One 15-tooth pinion should serve both axes of a welding positioner, 120 a year. Mating wheels: module 4, 20 degrees, profile shift -0.3, 20 mm wide.

Both shafts have a 25 mm seat, 39.5 mm long, a key 8 × 7 × 36 standing 3 mm proud, and an M8 end screw with a 34 × 6 mm washer. Distances run from the shaft's shoulder toward its end.

- Tilt: 131 teeth, 292 mm centres, 206 N m, by hand. Shoulder 35 mm across. The wheel lies from -5.5 to 14.5 mm; a fixed plate stands at -8.5 mm.
- Rotation: 95 teeth, 220 mm centres, 107 N m, reversing, half of each shift. Shoulder 30 mm across. The wheel lies from 27 to 47 mm; parts sweep past at 54 mm. A sheet guard at 20 to 22 mm has a 52 mm hole for the pinion.

Grease and grinding dust reach the teeth.

On one shaft the teeth must lie over the shoulder, on the other near the shaft's end. A pinion with its teeth at one end does both if it can be turned round.

The toothed end has a recess, 36 mm across and 7 mm deep. On the tilt shaft it swallows the shoulder, so the teeth run from -7 to 16 mm. On the rotation shaft it hides the washer, and the teeth run from 24 to 47 mm. The 23 mm face covers the 20 mm wheel both times.

- The bore grips 40 mm, half a millimetre more than the seat, so the washer clamps the pinion.
- The 44 mm hub clears the guard's hole by 4 mm all round.
- Shift +0.3 matches the wheels at these centres and avoids undercut.
- The key's side sees 206 N m / (12.5 × 3 × 28 mm) = 196 MPa, so I choose 42CrMo4.

It is turned, hobbed and broached, then hardened and ground, as its teeth work over six times as often as the wheels'.

CAD program (build123d, mm):

```python
"""Pinion. z = 0 is the hub's plain end, which meets the shoulder on the rotation shaft.
On the tilt shaft the pinion is turned round: the shoulder meets z = 40, and z runs away from the shaft's end."""

import math
from build123d import *

PRESSURE_ANGLE, BACKLASH = 20, 0.12  # taken off each wheel
MODULE = 4
PINION_TEETH, SHIFT = 15, 0.3  # one pinion for both axes
PINION_L, PINION_FACE, PINION_HUB_D, PINION_BORE, PINION_RECESS = 47, 23, 44, 25, (36, 7)
PINION_KEY = (8, 7, 36, 4)
KEYWAY_TO = 15.8
PINION_GRIP = PINION_L - PINION_RECESS[1]


def polar(radius, angle):
    return radius * math.cos(math.radians(angle)), radius * math.sin(math.radians(angle))


def half_section(points, plane=Plane.XZ):
    """The section of a turned piece, from (diameter, z) points."""
    with BuildSketch(plane) as section:
        with BuildLine():
            Polyline([(d / 2, z) for d, z in points], close=True)
        make_face()
    return section.sketch


def turned(outer, inner=None):
    """The closed section between two contours that both rise in z."""
    return half_section(outer + (inner[::-1] if inner else [(0, outer[-1][1]), (0, outer[0][1])]))


def tip_radius(teeth, shift):
    return MODULE * (teeth / 2 + 1 + shift)


def gear_outline(teeth, shift):
    """Involute teeth, the first on +x."""
    angle = math.radians(PRESSURE_ANGLE)
    base, tip = MODULE * teeth / 2 * math.cos(angle), tip_radius(teeth, shift)
    root = tip - 2.25 * MODULE
    involute = lambda a: math.tan(a) - a
    at_base = (math.pi / 2 + 2 * shift * math.tan(angle) - BACKLASH / MODULE) / teeth + involute(angle)
    start = max(base, root)
    flank = [(r, math.degrees(at_base - involute(math.acos(min(base / r, 1))))) for r in (start + (tip - start) * (k / 4) ** 1.5 for k in range(5))]
    foot, top, pitch = flank[0][1], flank[-1][1], 360 / teeth
    with BuildLine() as tooth:
        for side in (-1, 1):
            Spline([polar(r, side * half) for r, half in flank])
            if root < base:
                Line(polar(root, side * foot), polar(base, side * foot))
        ThreePointArc(polar(tip, -top), (tip, 0), polar(tip, top))
        ThreePointArc(polar(root, foot), polar(root, pitch / 2), polar(root, pitch - foot))
    return Face(Wire([edge.rotate(Axis.Z, k * pitch) for k in range(teeth) for edge in tooth.edges()]))


def pinion_contours(bore=PINION_BORE):
    tip, floor = 2 * tip_radius(PINION_TEETH, SHIFT), PINION_GRIP
    return ([(PINION_HUB_D - 2, 0), (PINION_HUB_D, 1), (PINION_HUB_D, PINION_L - PINION_FACE), (tip - 2, PINION_L - PINION_FACE), (tip, PINION_L - PINION_FACE + 1), (tip, PINION_L - 1), (tip - 2, PINION_L)],
            [(bore + 1, 0), (bore, 0.5), (bore, floor - 0.5), (bore + 1, floor), (PINION_RECESS[0], floor), (PINION_RECESS[0], PINION_L - 0.5), (PINION_RECESS[0] + 1, PINION_L)])


with BuildPart() as pinion:
    revolve(turned(*pinion_contours()), Axis.Z)
    extrude(gear_outline(PINION_TEETH, SHIFT), PINION_L, dir=(0, 0, 1), mode=Mode.INTERSECT)
    Box(KEYWAY_TO, PINION_KEY[0], PINION_L, align=(Align.MIN, Align.CENTER, Align.MIN), mode=Mode.SUBTRACT)

result = pinion.part
```
